- An open container on a robot's deck. An arm lays medicine packs in it, and staff lift it out, empty it and wipe it.
- It rests, without fastenings, in a recess 277 × 197 mm with R6 corners, 2 mm deep.
- Needed inside: at least 2 litres. Walls should stay low, so that the arm can lay packs down from above.
- A clip-on rubber edge trim for 1.5 mm sheet, 264 mm long and reaching 6 mm down, goes on one long wall.
- Smallest content: a folded carton. No liquids.
- Wiped daily with disinfectant; dropped now and then. 200 a year.

A thermoformed tray would need its own tool; a folded box needs only a cutting program. One blank of 1.5 mm 5052-H32 gives the floor and four walls. This alloy bends well at an inside radius equal to its thickness, and the sheet fits the edge trim.

Outside it measures 272 × 192 mm, so it drops into the recess with 2.5 mm to spare on each side. With walls 52 mm high it holds 269 × 189 × 50.5 mm, about 2.6 litres.

The corners are left open by just under 3 mm. Cartons cannot pass, a cloth can get in, and there is no welding or grinding. The price is that a spill runs out and a hard drop can spread a corner.

One long wall has a 25 mm finger hole. Most adults' index fingers are 15 to 20 mm wide; a 14 mm hole would be 1 to 6 mm too narrow, so they wouldn't go in, or would jam. The hole's centre lies 28 mm above the underside, so that it clears the trim by 5.5 mm. The cut edges are brushed while the blank is flat, and powder coating gives a surface to wipe.

CAD program (build123d, mm):

```python
"""Tote."""

from build123d import *

SKIN_T = 1.5
TOTE = (272, 192, 52)
ORIGIN = Location()
DOWN = (Align.CENTER, Align.CENTER, Align.MAX)
UP = (Align.CENTER, Align.CENTER, Align.MIN)
CUT = Mode.SUBTRACT


def outline(corners, plane=Plane.XY):
    """A face through corners (u, v), or (u, v, radius) where one is rounded."""
    with BuildSketch(plane) as sketch:
        Polygon(*[c[:2] for c in corners], align=None)
        for c in corners:
            if len(c) > 2 and c[2]:
                fillet(sketch.vertices().sort_by_distance((*c[:2], 0))[0], c[2])
    return sketch.sketch


def strip(path, t, r, plane=Plane.XY):
    """The section of a bent strip whose middle follows path, with inside radius r."""
    points, sides = [Vector(*p) for p in path], ([], [])
    for k, p in enumerate(points):
        a = (p - points[k - 1] if k else points[1] - p).normalized()
        b = (points[k + 1] - p).normalized() if k < len(points) - 1 else a
        mitre, turn = Vector(0, 0, 1).cross(a + b) / (1 + a.dot(b)) * (t / 2), a.cross(b).Z
        for side, way in zip(sides, (1, -1)):
            q = p + mitre * way
            side.append((q.X, q.Y, 0 if abs(turn) < 1e-6 else r + t * (turn * way < 0)))
    return outline(sides[0] + sides[1][::-1], plane)


def bore(places, d, depth, mode=CUT):
    with Locations(*places):
        Cylinder(d / 2, depth, align=DOWN, mode=mode)


def block(x, y, z, mode=Mode.ADD, at=ORIGIN):
    """A box between pairs of coordinates."""
    with Locations(at * Pos(*(sum(v) / 2 for v in (x, y, z)))):
        Box(*(abs(v[1] - v[0]) for v in (x, y, z)), mode=mode)


def lip(at, width, length, t, relief=0):
    """A flange, bent with radius t. at: the middle of its root on the inner face; y leaves the sheet, z is the way it folds."""
    if relief:
        block((-width / 2 - relief, width / 2 + relief), (-1, 2 * t + 1), (-t, 0), CUT, at)
    extrude(at * strip([(-1, -t / 2), (1.5 * t, -t / 2), (1.5 * t, length)], t, t, Plane.YZ), width / 2, both=True)


t = SKIN_T
with BuildPart() as part:
    Box(TOTE[0] - 4 * t, TOTE[1] - 4 * t, t, align=UP)
    for turn, across, along in ((0, *TOTE[:2]), (90, *TOTE[1::-1]), (180, *TOTE[:2]), (270, *TOTE[1::-1])):
        lip(Rot(0, 0, turn) * Pos(0, along / 2 - 2 * t, t), across - 4 * t - 1, TOTE[2] - t, t)
    bore([Pos(-85, -TOTE[1] / 2, 28) * Rot(90, 0, 0)], 25, t)  # finger hole, clear of the edge trim

result = part.part
```
